- This wheel takes the drive from a 7-tooth pinion and passes it to the 10-tooth pinion on which it is fixed, in a servo gearbox.
- Datum: the shoulder on its own pinion, z up. The wheel sits below it.
- Below the shoulder the pinion's ten teeth (module 0.3, 20°, shift +0.85) are cut down to stubs 3.3 mm across.
- Driving pinion: 7 teeth, module 0.3, 20°, shift +0.65, axis 6.0 mm away.
- Free height: from z -0.65, a case lip, to z +0.15, another wheel. The nearest wall is 5.25 mm from the axis.
- Torque 0.063 N m at stall, both ways. Up to 2,000 rpm, greased.
- One in each servo, 2,000 servos a year.

Centres of 6.0 mm with a 7-tooth pinion call for 2 x 6 / 0.3 - 7 = 33 teeth, with a shift of -0.65 to match. The tip is 10.14 mm across, which leaves 0.18 mm to the nearest wall.

The free height is 0.80 mm. A 0.5 mm disc leaves 0.15 mm on each side. The tooth force is 63 / 4.95 = 12.7 N.

The bore is a broached spline that takes the stubs by their flanks over 0.2 mm of height. At a radius of 1.55 mm they carry 41 N on ten faces of 0.2 x 0.5 mm, about 41 MPa. The spline is 0.02 mm wider than the stubs and is bonded, since a press fit could crack a hard thin disc.

It is turned and hobbed from 16MnCr5, case-hardened for the flanks, then ground flat.

The model, in CadQuery:

```python
"""Second wheel. Origin: the middle of its underside, 0.5 below the pinion's shoulder."""

import math
import cadquery as cq

MESH_2 = (7, 33, 0.65, 20)
MESH_3 = (10, 30, 0.85, 20)
MODULE = 0.3
WHEEL_ADDENDUM = 1.05
BACKLASH = 0.006  # off each gear's teeth


def wheel_tip(mesh):
    return MODULE * (mesh[1] + 2 * (WHEEL_ADDENDUM - mesh[2]))


SECOND_WHEEL_B = 0.5
SECOND_SEAT_D = 3.3
STUB_H, STUB_PLAY = 0.2, 0.01  # height that bears, and play over the stubs' tips
BOND_GAP = 0.02  # across a stub; a press fit could crack this thin hard wheel


def tooth_outline(teeth, shift, angle, tip_d, thicker=0.0):
    """Involute teeth, the first one on +x."""
    alpha, pitch = math.radians(angle), MODULE * teeth / 2
    base, root, tip = pitch * math.cos(alpha), pitch + MODULE * (shift - 1.25), tip_d / 2
    involute = lambda a: math.tan(a) - a
    thick = MODULE * (math.pi / 2 + 2 * shift * math.tan(alpha)) - BACKLASH + thicker
    half = lambda r: thick / (2 * pitch) + involute(alpha) - involute(math.acos(min(base / r, 1)))
    at = lambda r, a: (r * math.cos(a), r * math.sin(a))
    foot = base if base > root + 0.1 * MODULE else root
    radii = [foot + (tip - foot) * (k / 4) ** 1.5 for k in range(5)]
    step = 2 * math.pi / teeth
    outline = cq.Workplane("XY").moveTo(*at(root, -half(foot)))
    for k in range(teeth):
        mid = k * step
        rising = [at(r, mid - half(r)) for r in radii]
        falling = [at(r, mid + half(r)) for r in reversed(radii)]
        if foot > root:
            outline = outline.lineTo(*rising[0])
        outline = (
            outline.spline(rising[1:], includeCurrent=True)
            .threePointArc(at(tip, mid), falling[0])
            .spline(falling[1:], includeCurrent=True)
        )
        if foot > root:
            outline = outline.lineTo(*at(root, mid + half(foot)))
        outline = outline.threePointArc(at(root, mid + step / 2), at(root, mid + step - half(foot)))
    return outline.close()


def spline_bore(mesh, seat, clock, width):
    """A wheel's bore, which takes the stub teeth of the next mesh's pinion by their flanks."""
    return (
        tooth_outline(mesh[0], *mesh[2:], seat + 2 * STUB_PLAY, BOND_GAP)
        .extrude(width)
        .rotate((0, 0, 0), (0, 0, 1), clock)
        .union(cq.Workplane("XY").circle(seat / 2 - STUB_H).extrude(width))
    )


mesh = MESH_2
width = SECOND_WHEEL_B
next_mesh = MESH_3
seat = SECOND_SEAT_D
clock = 0.0

disc = (
    tooth_outline(mesh[1], -mesh[2], mesh[3], wheel_tip(mesh))
    .extrude(width)
    .cut(spline_bore(next_mesh, seat, clock, width))
)

result = disc
```
